In a hand-wound watch movement this part carries the back ends of three arbors. Sizes are in mm from the movement's centre; heights are from the main plate's back face, on which the part sits.

- Arbors: third (-5.85, -3.30), fourth (-10.20, 0), escape (-10.50, 4.70). Shoulders at height 1.68; end play here 0.02.
- Bought ruby bearings, 0.4 thick: 1.20 across for third and fourth, 1.10 for escape.
- The plate offers M1.4 threads at (-12.80, -7.85) and (-14.25, 7.55), and plain 1.00 holes, 1.5 deep, at (-16.70, -4.10) and (-15.95, 6.15). The screws' heads are 2.2 across and 0.8 high.
- Wheels turning beneath: radius 6.13 about (0, 0), up to 1.45 high; 5.0 about the third arbor; 4.46 about the fourth.
- Keep clear: a balance of radius 5.6 about (-4.16, 10.21), and a neighbouring bridge beyond the line (-9.2, -10.6), (-6.2, -6.3), (-2.9, -3.4), (-2.2, 2).
- Room: radius 18.3, height 3.1.
- Side load 0.5 N at the third arbor. Dry case; 100,000 a year.

Three bearings must line up with those in the plate, so position decides the process. I mill the bridge from free-cutting brass on both sides, then tumble it and plate it with nickel.

It is 2.5 thick. A pocket 1.7 deep puts the bearing faces 0.02 above the shoulders and leaves a roof of 0.8, twice the thickness of a jewel. The pocket is a union of circles about the arbors: 6.7, 5.5 and 4.8 clear the three wheels by 0.3 or more. What remains at the rim forms the feet with the screws.

Jewel seats are 1.19 and 1.09, a press of 0.01, and go right through, so the oil cups can be reached from the back. Two steady pins, 0.98 across and 0.9 long, are milled from the solid: no pins to press, and 0.02 of play to go on by. The screws pass through 1.5 holes, and 2.4 counterbores sink their heads. The outline stays clear of the balance, which can then be lifted out alone.

The part in CadQuery (millimetres):

```python
"""Train bridge, in its place in the movement.

z = 0 is the dial face. The bridge sits on the plate's back face at z = -2.1, and heights from that face run towards -z.
"""

import cadquery as cq

TIGHT = 0.01
PLATE_T = 2.1
CENTRE = (0, 0)
FOURTH = (-10.2, 0)
ESCAPE = (-10.5, 4.7)
THIRD = (-5.85, -3.3)
STEADY_D = 0.98
PIN_L = 0.9
SCREW_HOLE_D = 1.5
HEAD_ROOM_D = 2.4
HEAD_Z = -3.6
TRAIN_SCREWS, TRAIN_PINS = [(-12.8, -7.85), (-14.25, 7.55)], [(-16.7, -4.1), (-15.95, 6.15)]
BRIDGE_R = 18.1
BEVEL = 0.8
BACK_Z = -4.6
TRAIN_Z = -3.8
TRAIN_BRIDGE = [(-20, -12, 0), (-12.1, -9.35, 2), (-3.3, -3.2, 1.5), (-7.8, 1.5, 3), (-9, 5.8, 2), (-12.5, 9.5, 2), (-20, 10, 0),
                (-20, 5, 0), (-15.2, 4, 2), (-15.2, -0.8, 2), (-20, -2, 0)]
TRAIN_ROOMS = [(CENTRE, 6.7), (THIRD, 5.5), (FOURTH, 4.8), (ESCAPE, 2.2)]
TRAIN_JEWEL = (1.2, 0.35)
FINE_JEWEL = (1.1, 0.11)
TRAIN_SEAT, FINE_SEAT = (d - TIGHT for d, _ in (TRAIN_JEWEL, FINE_JEWEL))


def outline(corners, z0, z1):
    """A polygon with rounded corners, extruded between two levels."""
    body = cq.Workplane("XY", origin=(0, 0, z0)).polyline([c[:2] for c in corners]).close().extrude(z1 - z0)
    for x, y, r in corners:
        if r:
            body = body.edges(cq.selectors.NearestToPointSelector((x, y, (z0 + z1) / 2))).fillet(r)
    return body


def cylinders(places, d, z0, z1):
    """Equal upright cylinders between two levels."""
    return cq.Workplane("XY", origin=(0, 0, z0)).pushPoints(places).circle(d / 2).extrude(z1 - z0)


# A bridge with its steady pins, its pockets, and its holes.
result = (
    cq.Workplane("XY", origin=(0, 0, BACK_Z))
    .circle(BRIDGE_R)
    .extrude(-PLATE_T - BACK_Z)
    .faces("<Z")
    .edges()
    .chamfer(BEVEL)
    .intersect(outline(TRAIN_BRIDGE, BACK_Z, -PLATE_T))
    .union(cylinders(TRAIN_PINS, STEADY_D, -PLATE_T, PIN_L - PLATE_T))
)

for centre, r in TRAIN_ROOMS:
    result = result.cut(cylinders([centre], 2 * r, TRAIN_Z, -PLATE_T))

for d, places in [(TRAIN_SEAT, [THIRD, FOURTH]), (FINE_SEAT, [ESCAPE]), (SCREW_HOLE_D, TRAIN_SCREWS)]:
    result = result.cut(cylinders(places, d, BACK_Z, -PLATE_T))

result = result.cut(cylinders(TRAIN_SCREWS, HEAD_ROOM_D, BACK_Z, HEAD_Z))
```
